Four square arm tubes, 20 mm wide, meet at the middle of a quadcopter and need a plate on top that clamps them and carries the electronics. Measured from the centre, the arms lie along ±x and ±y from 11 mm outward, with M4 bolts at 22 and 55 mm; a second plate lies under them. Above stand four M3 posts on an 88 mm square for a circuit board and four on a 116 mm square for the upper decks, all 5.5 mm across flats and fixed from below; together they carry about 1 kg. One arm may be pressed down with 30 N at 549 mm from the centre. The yearly need is ten, for dry outdoor use.

The arms' bending moment reaches this plate as a pull in its own plane: 30 × 527 mm, the lever to the inner bolts, over the 22 mm between the two plates gives about 720 N. At the inner bolts the net section through the windows is 79 mm wide, so 1.9 mm sheet sees under 5 MPa. Aluminium 5052, laser cut, is enough and needs no tooling.

The outer posts set the size. A 128 mm square leaves 6 mm from their axes to the edge, which seats a post of 5.5 mm across flats. The corners are rounded to 6 mm.

Four 22 mm windows lie in the quarters between the arms. They save 9 g and leave the strips over the arms whole, where the bolts clamp. Holes are plain clearance, 4.5 mm for M4 and 3.4 mm for M3. The post screws' heads fit beneath, in the open quarters beside the tubes.

CAD program (build123d, mm):

```python
"""Top plate."""

import math
from build123d import *

CLEAR_M3 = 3.4
CLEAR_M4 = 4.5
PLATE = 1.9
ARM_ANGLES = (-90, 0, 90, 180)
CENTRE_BOLTS = (22, 55)
CENTRE_PLATE, PLATE_CORNER, PLATE_WINDOW, PLATE_WINDOW_AT = 128, 6, 22, 27
BOARD_HOLES = 88
DECK_POSTS = 116


def grid(x, y):
    return [(i * x / 2, j * y / 2) for i in (1, -1) for j in (1, -1)]


def polar(r, degrees):
    return r * math.cos(math.radians(degrees)), r * math.sin(math.radians(degrees))


BOLT_PLACES = [polar(r, a) for a in ARM_ANGLES for r in CENTRE_BOLTS]

with BuildPart() as plate:
    with BuildSketch():
        RectangleRounded(CENTRE_PLATE, CENTRE_PLATE, PLATE_CORNER)
        with GridLocations(2 * PLATE_WINDOW_AT, 2 * PLATE_WINDOW_AT, 2, 2):
            RectangleRounded(PLATE_WINDOW, PLATE_WINDOW, PLATE_CORNER, mode=Mode.SUBTRACT)
        with Locations(*BOLT_PLACES):
            Circle(CLEAR_M4 / 2, mode=Mode.SUBTRACT)
        with Locations(*grid(BOARD_HOLES, BOARD_HOLES), *grid(DECK_POSTS, DECK_POSTS)):
            Circle(CLEAR_M3 / 2, mode=Mode.SUBTRACT)
    extrude(amount=PLATE)

result = plate.part
```
